- Spreads hot air from a diesel's turbocharger into the charge cooler above it, at 1.5 bar. 300 a year.
- The cooler's core is brazed aluminium, 264 mm wide and 115 mm deep. The tank closes its lower face for good. Datum: that face, the core's front and its outer side.
- A hose of 76.2 mm bore comes from behind, its axis 52 mm down and 177 mm from the outer side. The spigot ends at 270 mm from the front; the hose laps 40 mm.
- One foot carries the cooler, about 20 kg: M10 from below, 42 mm from the front, 147 mm from the side, on a rubber pad 120 mm down.
- A side plate is screwed to the outer side with M8, 23 and 102 mm from the front, 90 mm down.
- A fan shroud is screwed to the back with M8, 245 mm from the side, 23 mm down.
- A radiator's frame stands 267 mm from the outer side.
- It all shakes with the engine.

The joint to the aluminium core must stay tight at 1.5 bar while it all shakes. So I weld it, and cast the tank in A356, which takes the weld. At 300 a year sand is right: one sand core forms the room and the spigot's bore together.

The mould parts at the spigot's axis, with 2° of draft both ways. Rim, outer side, and the shroud's pad are milled, because they meet other parts.

The side plate and the shroud's tab lie flat across the welded joint. On a square rim, a weld left proud would hold them off, and ground flush it would be mostly gone. So the rim has a bevel of 5 mm x 45° along the outer side and the pad, where the wall is at least 6.8 mm thick; the weld fills it and is ground flush.

Walls are 6 mm, and at least 5 on the milled side. That side spans 102 mm, so 1.5 bar gives 0.15 x 102² / (2 x 5²) = 31 MPa.

The air pushes the hose off with 0.15 x 4,560 mm² = 680 N. A bead 1.3 mm high near the spigot's end holds it under its clip.

Bosses inside stand behind the M8 threads, which are 20 mm deep as aluminium strips easily. The foot is a pillar with 26 mm of M10 thread. It stands against the back of a notch in the front, at least 45 mm deep.

The model, in FreeCAD:

```python
"""Charge bottom tank.

The origin lies in the plane of the core's front, 400 above the core's lower face and 427 in from its outer side.
x points to the back, y away from the outer side, z up.
"""

import math

import FreeCAD as App
import Part
from FreeCAD import Vector

PITCH = {8: 1.25, 10: 1.5}
TAP_DRILL = {8: 6.8, 10: 8.5}
DRAFT, STOCK, CAST_R, CORE_R, CORE_PRINT = 2, 3, 4, 2.5, 40  # castings and mouldings: degrees of draft, machining stock, fillets, edges and prints of cores
PACK_W = 860
PACK_H = 1020
CORE_H = 800
COOLER_D = 115
SIDE_T = 3.04
PACK_IN = PACK_W / 2 - SIDE_T
SPLIT_Y = -160  # radiator on the far side of it, charge cooler on the near side
CHARGE_Y = (-PACK_IN, SPLIT_Y - 3)
SIDE_BOLTS = [(x, -490) for x in (23, 102)]
SHROUD_TAB_Y, SHROUD_BOLT_Z = -182, -423
CRADLE_TOP = -532
PAD_T = 12
COOLER_FOOT = (42, -280)
PIPE_D = 76.2
HOT = (-250, -452)
HOT_SPIGOT_END = 270
BEAD_D = 1.6
BEAD_IN = 6
CHARGE_WALL, NOTCH_D, CHARGE_FOOT_D, CHARGE_THREAD_L, FOOT_THREAD_L = 6, 45, 28, 20, 26
CHARGE_BACK, CHARGE_PAD_Y, CHARGE_STOCK = COOLER_D - 1, SHROUD_TAB_Y - 13, STOCK + 2  # the cast back, and where the shroud's pad rises from it
NOTCH_FLOOR, NOTCH_NARROW, NOTCH_WIDE = 452, 60, 113  # floor and half widths of the notch
RIM_BEVEL = 5  # room for the weld where other parts lie flat across it
X, Y, Z = Vector(1, 0, 0), Vector(0, 1, 0), Vector(0, 0, 1)


def rect(x0, x1, y0, y1, radius=0):
    return [(x0, y0, radius), (x1, y0, radius), (x1, y1, radius), (x0, y1, radius)]


def track(points, radii):
    """Straight runs through points, joined by arcs, as a closed wire."""
    stations = []
    for k, (point, radius) in enumerate(zip(points, radii)):
        if radius:
            back = (points[k - 1] - point).normalize()
            ahead = (points[(k + 1) % len(points)] - point).normalize()
            half = back.getAngle(ahead) / 2
            reach, rise = radius / math.tan(half), radius / math.sin(half) - radius
            stations.append([point + back * reach, point + (back + ahead).normalize() * rise, point + ahead * reach])
        else:
            stations.append([point])
    edges = []
    for k, station in enumerate(stations):
        if len(station) == 3:
            edges.append(Part.Arc(*station).toShape())
        start = stations[(k + 1) % len(stations)][0]
        if (start - station[-1]).Length > 1e-6:
            edges.append(Part.makeLine(station[-1], start))
    return Part.Wire(edges)


def outline(z, corners):
    """A wire at a height; the third number rounds that corner."""
    return track([Vector(x, y, z) for x, y, _ in corners], [r for _, _, r in corners])


def inset(corners, depth):
    """A counter-clockwise outline moved inward, its arcs about the same centres."""
    points = [Vector(x, y, 0) for x, y, _ in corners]
    moved = []
    for k, (x, y, radius) in enumerate(corners):
        a = (points[k] - points[k - 1]).normalize()
        b = (points[(k + 1) % len(points)] - points[k]).normalize()
        shift = depth / (1 + a.dot(b))
        moved.append((x - (a.y + b.y) * shift, y + (a.x + b.x) * shift, radius - math.copysign(depth, a.cross(b).z)))
    return moved


def blind_tap(point, way, length, size):
    """A thread from a face; the tap drill runs on for three pitches."""
    thread = Part.makeCylinder(size / 2, length, point, way)
    drill = Part.makeCylinder(TAP_DRILL[size] / 2, 3 * PITCH[size], point + way * length, way)
    return thread.fuse(drill)


def lean(height):
    return abs(height) * math.tan(math.radians(DRAFT))


def tapered(base, tip, corners):
    """A prism with a casting's draft: full size at the base, narrower toward the tip."""
    return Part.makeLoft([outline(base, corners), outline(tip, inset(corners, lean(tip - base)))], True, True)


def ridges(part):
    """The sharp outside edges."""
    found = []
    for edge in part.Edges:
        middle = edge.valueAt(edge.getParameterByLength(edge.Length / 2))
        normals = [face.normalAt(*face.Surface.parameter(middle)) for face in part.ancestorsOfType(edge, Part.Face)]
        if len(normals) == 2:
            a, b = normals
            if a.getAngle(b) > math.radians(20) and not part.isInside(middle + (a - b).normalize() * 0.3, 1e-6, True):
                found.append(edge)
    return found


def turned(centre, way, out, profile):
    """Revolves a profile of (place along the axis, radius), drawn on the side that out points to."""
    points = [centre + way * c[0] + out * c[1] for c in profile]
    return Part.Face(track(points, [sum(c[2:]) for c in profile])).revolve(centre, way, 360)


def charge_notch(grow=0):
    """What the notch in the tank's face takes away."""
    middle, top = sum(CHARGE_Y) / 2, PACK_H / 2 + 20
    flare = (NOTCH_WIDE - NOTCH_NARROW) / (PACK_H / 2 - NOTCH_FLOOR)
    low, back = NOTCH_FLOOR - grow, NOTCH_D + grow
    half_top, half_low = [NOTCH_NARROW + flare * (z - NOTCH_FLOOR) + grow * math.hypot(1, flare) for z in (top, low)]
    front = track(
        [
            Vector(-10, middle + half_top, -top),
            Vector(-10, middle + half_low, -low),
            Vector(-10, middle - half_low, -low),
            Vector(-10, middle - half_top, -top),
        ],
        [0, 10 + grow, 10 + grow, 0],
    )
    section = Part.makePolygon([
        Vector(-10, middle - 200, -(low - 5)),
        Vector(back, middle - 200, -(low - 5)),
        Vector(back + lean(top - low + 5), middle - 200, -top),
        Vector(-10, middle - 200, -top),
        Vector(-10, middle - 200, -(low - 5)),
    ])
    notch = Part.Face(front).extrude(X * (COOLER_D + 10)).common(Part.Face(section).extrude(Y * 400))
    back_face = max(notch.Faces, key=lambda face: face.CenterOfMass.x)
    return notch.makeFillet(CAST_R + grow, [edge for edge in back_face.Edges if abs(edge.CenterOfMass.z) < top - 1])


def charge_tank_outside():
    """As cast: drafted both ways from the spigot's axis, with stock on the rim, the outer side and the shroud's pad."""
    (near, far), r = CHARGE_Y, PIPE_D / 2
    parting, rim, roof, bead = HOT[1], -(CORE_H / 2 - STOCK), -PACK_H / 2, HOT_SPIGOT_END - BEAD_IN
    outer, crest = near - CHARGE_STOCK, COOLER_D + CHARGE_STOCK
    plan = [(0, outer, 8), (CHARGE_BACK, outer, 8), (CHARGE_BACK, CHARGE_PAD_Y, CAST_R), (crest, CHARGE_PAD_Y + crest - CHARGE_BACK, 8), (crest, far, 8), (0, far, 8)]

    tank = tapered(parting, roof, plan)  # draft
    tank = tank.makeFillet(5, min(tank.Faces, key=lambda face: face.CenterOfMass.z).Edges)
    tank = tank.fuse(tapered(parting, rim, plan))
    tank = tank.cut(charge_notch())

    spigot = turned(Vector(0, *HOT), X, Y, [(COOLER_D - 4, 0), (COOLER_D - 4, r + 6), (COOLER_D + 3, r, 8), (bead - 3, r), (bead, r + BEAD_D, 3), (HOT_SPIGOT_END, r - 0.5), (HOT_SPIGOT_END, 0)])
    tank = tank.fuse(spigot)

    sole, foot = CRADLE_TOP + PAD_T, CHARGE_FOOT_D / 2
    shoulder = foot + CAST_R + 1
    leg = turned(Vector(*COOLER_FOOT, 0), Z, X, [(sole, 0), (sole, foot, 2), (roof, foot + lean(sole - roof), CAST_R), (roof, shoulder), (parting - 2, shoulder + lean(roof - parting), CAST_R), (parting, shoulder + 6), (parting, 0)])
    return tank.fuse(leg).removeSplitter()


def charge_tank_room():
    """The sand core's shape, with its prints past the rim and the spigot."""
    (near, far), wall = CHARGE_Y, CHARGE_WALL
    parting, rim, roof = HOT[1], -(CORE_H / 2 - STOCK - CORE_PRINT), -(PACK_H / 2 - wall)
    plan = rect(wall, CHARGE_BACK - wall, near + wall - 1, far - wall, 8)
    (front, bolt_z), (rear, _) = SIDE_BOLTS

    room = tapered(parting, roof, plan)
    room = room.makeFillet(CAST_R, min(room.Faces, key=lambda face: face.CenterOfMass.z).Edges)
    room = room.fuse(tapered(parting, rim, plan))
    room = room.cut(charge_notch(wall))
    for x0, x1 in ((-20, front + 11), (rear - 11, COOLER_D + 20)):
        room = room.cut(tapered(roof - 1, bolt_z + 10, rect(x0, x1, near - 20, near + 30, 8)))  # bosses behind the threads
    room = room.cut(tapered(rim, SHROUD_BOLT_Z - 10, rect(COOLER_D - 33, COOLER_D + 20, SHROUD_TAB_Y - 12, far + 20, 8)))

    top = wall - NOTCH_FLOOR
    post = turned(Vector(*COOLER_FOOT, 0), Z, X, [(top, 0), (top, 23, CAST_R), (roof - 1, 23 + lean(roof - top)), (roof - 1, 0)])
    room = room.cut(post)

    start = COOLER_D - 2 * wall - 1
    bore = Part.makeCylinder(PIPE_D / 2 - wall, HOT_SPIGOT_END + CORE_PRINT - start, Vector(start, *HOT), X)
    room = room.fuse(bore).removeSplitter()
    return room.makeFillet(CORE_R, [edge for edge in ridges(room) if abs(edge.CenterOfMass.z - rim) > 1 and edge.CenterOfMass.x < COOLER_D])


def charge_tank():
    near, rim = CHARGE_Y[0], -CORE_H / 2
    height = PACK_H + rim
    tank = charge_tank_outside().cut(charge_tank_room())
    tank = tank.common(Part.makeBox(410, -near, height, Vector(-10, near, -PACK_H)))  # rim and outer side, milled
    tank = tank.cut(Part.makeBox(10, CAST_R - CHARGE_PAD_Y, height, Vector(COOLER_D, CHARGE_PAD_Y - CAST_R, -PACK_H)))
    for edge, out, run in ((Vector(-10, near, rim), -Y, X * (COOLER_D + 20)), (Vector(COOLER_D, CHARGE_PAD_Y - CAST_R, rim), X, Y * (CAST_R - CHARGE_PAD_Y))):
        top, reach = edge + out + Z, RIM_BEVEL + 2  # starts 1 mm outside both faces
        tank = tank.cut(Part.Face(Part.makePolygon([top, top - out * reach, top - Z * reach, top])).extrude(run))  # the weld fills this, and is ground flush
    tank = tank.cut(blind_tap(Vector(COOLER_D, SHROUD_TAB_Y, SHROUD_BOLT_Z), -X, CHARGE_THREAD_L, 8))
    for x, z in SIDE_BOLTS:
        tank = tank.cut(blind_tap(Vector(x, near, z), Y, CHARGE_THREAD_L, 8))
    return tank


sole = CRADLE_TOP + PAD_T
result = charge_tank().cut(blind_tap(Vector(*COOLER_FOOT, sole), Z, FOOT_THREAD_L, 10))
Part.show(result)
```
